- Presses a cable up into its saddle under a pump's drive housing, and shuts the duct beside it through which the cores rise.
- Datum: centre of the duct's flat lower face, which is 24 mm in x and 23 mm in y, with 4 mm corner radii.
- Saddle: a groove along x = 0, 8.6 mm deep, open downward, from y = -4.5 to the face's edge at y = -11.5. A rib in its roof narrows it by 0.8 mm.
- Cable: 8 mm, 8.6 mm over its heat-shrink sheath. It leaves towards -y, then drops to the floor, and may be pulled and moved.
- Housing: M3 threads at (±8,-8); two round pegs, 2.7 mm at the root and 3 mm long, at (±10.5,0).
- The floor is 5.5 mm below the face; the clamp must stay clear of it.
- Dry room air, 5 to 40 °C.
- Yearly need: 2,000.

With the groove as deep as the sheathed cable, a flat plate is enough: drawn up against the face, it pushes the cable 0.8 mm onto the rib. The plate has the duct's own outline, 24 x 23 mm, so it also closes the opening.

It is laser cut from 1.5 mm stainless 304 and bent once. The height below allows little more: 1.5 mm of plate and a 3 mm screw head use 4.5 of the 5.5 mm.

The two screw holes, 3.4 mm across, stand either side of the cable, where the pressing force is. Notches 3 mm wide, open at the plate's sides, fit round the pegs with 0.3 mm of play and place the plate before the screws go in.

Where the cable leaves and drops, a cut edge would wear into its sheath. An 8 mm wide lip is therefore turned down by 30 degrees, with a 3 mm inside radius and a 4 mm straight end. It stays about 1.6 mm above the floor.

The part in CadQuery (millimetres):

```python
"""Cable clamp.

x and y run from the pump's axis, z up from the plate's lower face; the brief's datum is at (-25, -38.5, 1.5).
"""

import cadquery as cq

M3_HOLE = 3.4
CABLE_D = 8
CABLE_X = -25
DUCT_AT, DUCT_W, DUCT_L, DUCT_WALL, DUCT_CORNER = (CABLE_X, -38.5), 24, 23, 3, 4
SADDLE_L = 7
CLAMP_PITCH = 16
CLAMP_T = 1.5
PEG_D, PEG_PITCH, PEG_PLAY = 2.7, 21, 0.3  # two cast pegs locate the plate by its notches
LIP_L, LIP_R, LIP_ANGLE = 4, 3, 30  # the plate's edge is turned away from the cable
LIP_Y = DUCT_AT[1] - DUCT_L / 2
CLAMP_Y = LIP_Y + SADDLE_L / 2
CLAMP_SCREWS = [(CABLE_X + side * CLAMP_PITCH / 2, CLAMP_Y) for side in (-1, 1)]

plate = (
    cq.Workplane("XY")
    .center(*DUCT_AT)
    .rect(DUCT_W, DUCT_L)
    .extrude(CLAMP_T)
    .edges("|Z")
    .fillet(DUCT_CORNER)
)

root = cq.Workplane("XZ", origin=(CABLE_X, LIP_Y, 0)).moveTo(0, CLAMP_T / 2)
bend = root.rect(CABLE_D, CLAMP_T).revolve(LIP_ANGLE, (0, -LIP_R), (1, -LIP_R))
lip = (
    root.rect(CABLE_D, CLAMP_T)
    .extrude(LIP_L)
    .rotate((0, LIP_Y, -LIP_R), (1, LIP_Y, -LIP_R), LIP_ANGLE)
)

screw_holes = cq.Workplane("XY").pushPoints(CLAMP_SCREWS).circle(M3_HOLE / 2).extrude(CLAMP_T)
notches = (
    cq.Workplane("XY")
    .center(*DUCT_AT)
    .pushPoints([(side * (PEG_PITCH + DUCT_WALL) / 2, 0) for side in (-1, 1)])
    .slot2D(DUCT_WALL + PEG_D + PEG_PLAY, PEG_D + PEG_PLAY)
    .extrude(CLAMP_T)
)

result = plate.union(bend).union(lip).cut(screw_holes).cut(notches)
```
